Each float of a 28 kg survey catamaran ends in an open front that needs a nose. The float's shell there is 62 mm wide and 96 mm high, an upright oval with 3 mm walls, and widens going aft; its surfaces are supplied. It comes as two halves, parted on a level 44 mm below the top of its front edge, and the upper half is bonded on after the nose is in. Taking the shell's front edge as datum, the nose may reach 92 mm ahead, and inside the shell a 2 mm strip lines each side from 12.5 mm on.

It has to part the water cleanly, close the float against leaks and be the first thing to touch a quay. A touch at 1 m/s is 14 J. Sun, salt water and scraping on concrete are normal. With two floats a boat, that makes 80 a year.

A tapered, hollow nose with a stem is a free-form shape, and 80 a year don't call for a mould. I print it in PA12 and seal it with black epoxy, so that water cannot creep through the pores.

It runs 92 mm forward and sharpens from the shell's oval to a narrow stem. A spigot reaches 12 mm into the shell, just short of the side strips, with a 0.15 mm glue line, so the joint is located and lapped, not just butted. The spigot widens aft with the shell, by about 3 mm a side, and cannot be pushed in from ahead: I lay it into the lower half from above, and the upper half closes over it.

The inside is hollowed from the back by a tapering oval that starts at 44 x 78 mm. It stops 25 mm short of the tip, which leaves the part that hits first solid.

A 3 mm high ridge stands about 1.5 mm proud along both flanks, but it takes the scrapes only over the front 13 mm or so. Further aft the flank below it bulges up to 3 mm further out and rubs first. The wall there is over 7 mm thick and can wear, but scraped epoxy has to be renewed to keep the pores shut. A fine rib follows crown and stem. Nylon is hard and cushions little, so the 14 J touch has to be tested on the bonded joint.

CAD program (build123d, mm):

```python
"""Bow cap. x is to port from the float's middle, y aft, z up from the keel's lowest level; the shell's front edge lies at y = CAP_SEAM."""

import math
from functools import cache
from build123d import *

SKIN = 3
BOND = 0.15
CHINE = 108
BOW = -650
BOW_Z = 124
CAP_SEAM = -558
STERN_FLOOR = 93
FLOAT = [(-590, 21, 149, 72, 2.1, 2, 0.12, 0.1), (CAP_SEAM, 31, 152, 56, 2.1, 2, 0.2, 0.12), (-500, 46, 156, 33, 2.1, 2, 0.36, 0.14),
         (-420, 59, 161, 15, 2.1, 2, 0.46, 0.15), (-300, 71, 166, 3, 2.1, 2.05, 0.44, 0.16), (-170, 78, 170, 0, 2.15, 2.05, 0.36, 0.19),
         (60, 80, 174, 0, 2.35, 2.05, 0.25, 0.26), (280, 80, 179, 11, 2.6, 2.05, 0.18, 0.3), (350, 80, 181, 20, 2.7, 2.2, 0.17, 0.3),
         (410, 80, 184, 48, 2.8, 3, 0.15, 0.22), (460, 80, 186, 81, 2.85, 4.2, 0.14, 0.1), (505, 80, 188, STERN_FLOOR, 2.9, 5, 0.13, 0.06),
         (680, 79, 195, STERN_FLOOR, 3.1, 5, 0.09, 0.06)]
CAP = [(BOW, 0.04, 0.06), (-641, 0.17, 0.27), (-621, 0.43, 0.55), (-591, 0.74, 0.81), (CAP_SEAM, 1, 1)]  # y, share of the seam's width and height
STEM_W, STEM_H = 1.6, 1  # a fine rib runs over the cap's crown and down its stem


def curve(rows):
    """A function that runs smoothly through the rows by their first column, without overshoot."""
    steps = [b[0] - a[0] for a, b in zip(rows, rows[1:])]
    columns = []
    for values in list(zip(*rows))[1:]:
        rates = [(b - a) / h for a, b, h in zip(values, values[1:], steps)]
        slopes = [rates[0], *rates]
        for _ in range(30):
            for k in range(1, len(steps)):
                share = steps[k] / (steps[k - 1] + steps[k])
                slope = (share * (3 * rates[k - 1] - slopes[k - 1]) + (1 - share) * (3 * rates[k] - slopes[k + 1])) / 2
                most = 3 * min(abs(rates[k - 1]), abs(rates[k])) * (rates[k - 1] * rates[k] > 0)
                slopes[k] = max(-most, min(most, slope))
            slopes[0], slopes[-1] = (3 * rates[0] - slopes[1]) / 2, (3 * rates[-1] - slopes[-2]) / 2
        columns.append((values, slopes))

    @cache
    def at(u):
        k = max(0, min(len(steps) - 1, sum(r[0] <= u for r in rows) - 1))
        t, h = (u - rows[k][0]) / steps[k], steps[k]
        return [(1 + 2 * t) * (1 - t) ** 2 * v[k] + t * (1 - t) ** 2 * h * s[k] + t * t * (3 - 2 * t) * v[k + 1] + t * t * (t - 1) * h * s[k + 1] for v, s in columns]
    return at


def arch(t, fullness):
    """Across (1 to -1) and rise (0 to 1 to 0) of an oval arch, for t from 0 to 1."""
    c, s = math.cos(math.pi * t), math.sin(math.pi * t)
    k = (abs(c) ** fullness + abs(s) ** fullness) ** (-1 / fullness)
    return k * c, k * s


def spaced(a, b, step):
    count = max(round(abs(b - a) / step), 2)
    return [a + (b - a) * k / count for k in range(count + 1)]


float_at = curve(FLOAT)
cap_at = curve(CAP)


def deck(y, t):
    half, top, _, full, _, lean, _ = float_at(y)
    w, r = arch(t, full)
    return Vector((half - SKIN) * (1 - lean * r) * w, y, CHINE + (top - SKIN - CHINE) * r)


def hull(y, t):
    half, _, keel, _, full, _, lean = float_at(y)
    w, r = arch(t, full)
    return Vector((half - SKIN) * (1 - lean * r) * w, y, CHINE + (keel + SKIN - CHINE) * r)


@cache
def section(skin, u, grow=0.0):
    """The points of a skin's section at u, grown outward square to the skin; they stay in the section's plane."""
    heart = (skin(u, 0) + skin(u, 1)) / 2
    square = (skin(u, 1) - heart).cross(skin(u, 0.5) - heart).normalized()
    points = []
    for t in spaced(0, 1, 0.05):
        p = skin(u, t)
        along = skin(u, min(t + 1e-3, 1)) - skin(u, max(t - 1e-3, 0))
        normal = along.cross(skin(u + 0.01, t) - p).normalized()
        out = (p - heart if t in (0, 1) else along.cross(square)).normalized()
        out = out if out.dot(p - heart) > 0 else -out
        points.append(p + out * (grow / max(abs(normal.dot(out)), 0.35)))
    return points


def outline(*runs):
    """A closed wire through runs of points: a spline along each, and straight from one to the next."""
    edges = []
    for run, after in zip(runs, runs[1:] + runs[:1]):
        if len(run) > 1:
            edges.append(Edge.make_spline(run, parameters=list(range(len(run)))))
        if (after[0] - run[-1]).length > 1e-6:
            edges.append(Edge.make_line(run[-1], after[0]))
    return Wire(edges)


def ring(upper, lower, u, grow):
    a, b = section(upper, u, grow), section(lower, u, grow)
    return outline(a, [a[-1], *b[-2:0:-1], a[0]])


@cache
def whole(upper, lower, a, b, step, grow):
    """The solid between two skins that meet along their edges, from station a to b."""
    return Solid.make_loft([ring(upper, lower, u, grow) for u in spaced(a, b, step)])


def join(*solids):
    add(list(solids), clean=False)


def float_room(a, b, grow=-BOND):
    return whole(deck, hull, a, b, 25, grow)


def cap_flank(y):
    """The bow cap's port flank at y, from crown to forefoot; toward the tip it sharpens to a stem."""
    seam = section(deck, CAP_SEAM, SKIN)[10::-2] + section(hull, CAP_SEAM, SKIN)[2:11:2]
    (wide, high), widest = cap_at(y), max(p.X for p in seam)
    sharp = 0.7 * ((CAP_SEAM - y) / (CAP_SEAM - BOW)) ** 0.7
    return [Vector(wide * p.X * (1 - sharp + sharp * p.X / widest), y, BOW_Z + (p.Z - BOW_Z) * high) for p in seam]


stations = spaced(BOW, CAP_SEAM - BOND, 9)
flanks = [cap_flank(y) for y in stations]
ridge = [(next(a.X + (b.X - a.X) * (a.Z - BOW_Z) / (a.Z - b.Z) for a, b in zip(f, f[1:]) if b.Z < BOW_Z) + 1.5, y) for f, y in zip(flanks, stations)]
ridge[-1] = (ridge[-1][0] - 0.4, ridge[-1][1] - 1.5)
with BuildPart() as part:
    join(Solid.make_loft([outline(f, [Vector(-p.X, p.Y, p.Z) for p in f[::-1]]) for f in flanks]))
    with BuildSketch(Plane.XY.offset(BOW_Z - 1.5)):
        with BuildLine():
            Spline(*[(x, y + 0.5) for x, y in ridge])
            Spline(*[(-x, y + 0.5) for x, y in ridge])
            for x, y in (ridge[0], ridge[-1]):
                Line((x, y + 0.5), (-x, y + 0.5))
        make_face()
    extrude(amount=3)
    crown, forefoot = ([Vector(-STEM_W / 2, max(f[end].Y, BOW + 0.2), f[end].Z + way * STEM_H) for f in flanks[:-1]] + [Vector(-STEM_W / 2, CAP_SEAM - 2, flanks[-1][end].Z - way)]
                       for end, way in ((0, 1), (-1, -1)))
    join(Solid.extrude(Face(outline(crown, forefoot[::-1])), (STEM_W, 0, 0)))
    join(float_room(CAP_SEAM - 1, CAP_SEAM + 12))
    for y, z, wide, high in ((CAP_SEAM + 13, 104, 22, 39), (-585, 108, 15, 31), (-625, 118, 4, 13)):
        with BuildSketch(Plane.XZ.offset(-y)):
            with Locations((0, z)):
                Ellipse(wide, high)
    loft(mode=Mode.SUBTRACT)

result = part.part
```
